Please design the ring that carries the magnets of a drone's outrunner motor and closes their magnetic circuit.

Fourteen bought magnets stand around the 42 mm stator: each covers 20 degrees, is 1.5 mm thick and 19 mm long, with an outer radius of 22.88 mm. Heights are above ground on the motor's axis: magnets z = 30.5 to 49.5, fixed rim below at z = 30. They put about 0.95 T into the air gap, averaged over each magnet.

On top sits an aluminium cap. Its seat begins at z = 47 with a 0.8 mm deep mouth of 48.44 mm bore, then 48.32 mm up to a stop face at z = 49.5. The cap is 50 mm across at the joint, and nothing may turn outside a 54 mm circle.

The ring passes 1.1 N m to the cap, runs at up to 12,000 rpm and gets hot. We build 2,000 a year.

The ring must conduct flux, so it is steel; S235 tube needs little turning and carries flux well enough. Half a pole's flux crosses the iron between two magnets: 0.95 T x 3.7 mm / 2.1 mm = 1.7 T, near the knee of mild steel. That sets the 50 mm outside, flush with the cap, and leaves 2.1 mm behind each magnet below the cap's seat.

The bore is 45 mm, with fourteen broached pockets to 45.8 mm, each 20.5 degrees wide. The 0.4 mm high lands between them space the magnets without a jig and take the torque sideways. At 12,000 rpm a 1.65 g magnet pushes outward with 58 N, onto the pocket's floor, so the bond is not pulled. The pockets run through from end to end for the broach.

The top is a 48.4 mm spigot, 2.5 mm long: 0.08 mm tight in the cap's seat, for shrinking on, and 0.04 mm loose in its mouth, for retaining compound. Paint keeps rust off.

The part in CadQuery (millimetres):

```python
"""Rotor can."""

import cadquery as cq

CAN_D, CAN_BORE, CAN_Z, SEAM_Z = 50, 45, 30.5, 47
SPIGOT_D = 48.4
SPIGOT_L = 2.5
CAN_TOP = SEAM_Z + SPIGOT_L
POLES = 14
MAGNET_ARC = 20
POCKET_D = 45.8
POCKET_ARC = 20.5


def turned(profile):
    """The half section (radius, z) of a turned piece."""
    return cq.Workplane("XZ").polyline(profile).close().revolve(360, (0, 0, 0), (0, 1, 0))


def can_profile():
    return [(CAN_BORE / 2, CAN_Z), (CAN_D / 2, CAN_Z), (CAN_D / 2, SEAM_Z), (SPIGOT_D / 2, SEAM_Z), (SPIGOT_D / 2, CAN_TOP - 0.3), (SPIGOT_D / 2 - 0.3, CAN_TOP), (CAN_BORE / 2, CAN_TOP)]


can = turned(can_profile())
pocket = cq.Workplane("XY", origin=(0, 0, CAN_Z)).cylinder(
    CAN_TOP - CAN_Z, POCKET_D / 2, angle=POCKET_ARC, centered=(True, True, False)
)
for k in range(POLES):  # a pocket spaces each magnet
    angle = (MAGNET_ARC - POCKET_ARC) / 2 + k * 360 / POLES
    can = can.cut(pocket.rotate((0, 0, 0), (0, 0, 1), angle))

result = can
```
